A steered drive wheel, 130 mm in diameter and 50 wide, stands directly under its steering axis and is held from one side only; the piece wanted links it to the steering unit and turns ±100° with it in a damp wheel well, whose front, rear and inner walls stand at least 73 mm from the steering axis. The steering unit's output face looks down at 144 mm above the floor, with a 16 mm boss 2 mm high, a 10 mm cable bore and four M4 threads on a 32 mm circle, while the hub motor's face is 29 mm inward of the steering axis, with a 22 mm spigot 3 mm long, a cable socket in its centre and four M5 threads on a 35 mm circle. At the floor the tyre brings up to 400 N upward and 200 N sideways; 200 pieces are made a year.

The wheel's top is at 130 mm and the steering face at 144, so the piece has 14 mm of height over the tyre. I use 12 and leave a 2 mm gap. From there an arm 10 mm thick and 48 wide goes down to the axle, 4 mm clear of the tyre.

It is milled in one piece from a 7075 block, because a bolted corner would have no room over the tyre, and painted against the damp.

I check the arm at its two cable tie holes, 115 mm up. There the bending is 400 N × 34 mm + 200 N × 115 mm = 36.6 N m. On a section 39 wide and 10 thick that is 56 MPa, and about the same at the axle screws' pockets, which is low for this alloy.

The motor's lead comes down the steering bore, so a slot 10 wide and 9 deep runs from the boss's seat out over the arm. The lead is tied on the outside and enters the motor through the 22 mm axle bore. All screw heads are sunk: those under the top plate would otherwise touch the tyre.

The model, in CadQuery:

```python
"""Wheel fork."""

import cadquery as cq

WHEEL_D = 130

LEAD = 0.5
CLEARANCE = {4: 4.5, 5: 5.5}
COUNTERBORE = {4: 8, 5: 10}

# Steering module
STEER_SHOULDER = 44 - 10
STEER_PILOT = 16
STEER_BOLT_CIRCLE = 32

CHASSIS_Z = 178
FORK_TOP, FORK_T, FORK_X, FORK_W, AXLE_PILOT = CHASSIS_Z - STEER_SHOULDER, 12, (-39, -29), 48, 22
FORK_TIE_Z = 115
AXLE_BOLT_CIRCLE = 35

r = FORK_W / 2

leg = (
    cq.Workplane("YZ", origin=(FORK_X[0], 0, 0))
    .moveTo(-r, FORK_TOP)
    .lineTo(-r, WHEEL_D / 2)
    .threePointArc((0, WHEEL_D / 2 - r), (r, WHEEL_D / 2))
    .lineTo(r, FORK_TOP)
    .close()
    .extrude(FORK_X[1] - FORK_X[0])
)
top = (
    cq.Workplane("XY", origin=(0, 0, FORK_TOP - FORK_T))
    .moveTo(0, r)
    .lineTo(FORK_X[0], r)
    .lineTo(FORK_X[0], -r)
    .lineTo(0, -r)
    .threePointArc((r, 0), (0, r))
    .close()
    .extrude(FORK_T)
)
fork = leg.union(top)

# Bores for the pilots, with their lead-ins
fork = (
    fork.copyWorkplane(cq.Workplane("XY", origin=(0, 0, FORK_TOP)))
    .pushPoints([(0, 0)])
    .cskHole(STEER_PILOT, STEER_PILOT + 2 * LEAD, 90, depth=9)
)
cable_way = cq.Workplane("XY", origin=(FORK_X[0], 0, FORK_TOP - 9)).box(
    -FORK_X[0], 10, 9, centered=(False, True, False)
)
fork = fork.cut(cable_way)  # cable way
fork = (
    fork.copyWorkplane(cq.Workplane("YZ", origin=(FORK_X[1], 0, WHEEL_D / 2)))
    .pushPoints([(0, 0)])
    .cskHole(AXLE_PILOT, AXLE_PILOT + 2 * LEAD, 90)
)

# Cable tie holes
fork = (
    fork.copyWorkplane(cq.Workplane("YZ", origin=(FORK_X[1], 0, 0)))
    .pushPoints([(-6, FORK_TIE_Z), (6, FORK_TIE_Z)])
    .hole(4.5)
)

# Clearance holes and counterbores
fork = (
    fork.copyWorkplane(cq.Workplane("YX", origin=(0, 0, FORK_TOP - FORK_T)))
    .polarArray(STEER_BOLT_CIRCLE / 2, 45, 360, 4)
    .cboreHole(CLEARANCE[4], COUNTERBORE[4], 4)
)
fork = (
    fork.copyWorkplane(cq.Workplane("ZY", origin=(FORK_X[0], 0, WHEEL_D / 2)))
    .polarArray(AXLE_BOLT_CIRCLE / 2, 45, 360, 4)
    .cboreHole(CLEARANCE[5], COUNTERBORE[5], 5)
)

result = fork
```
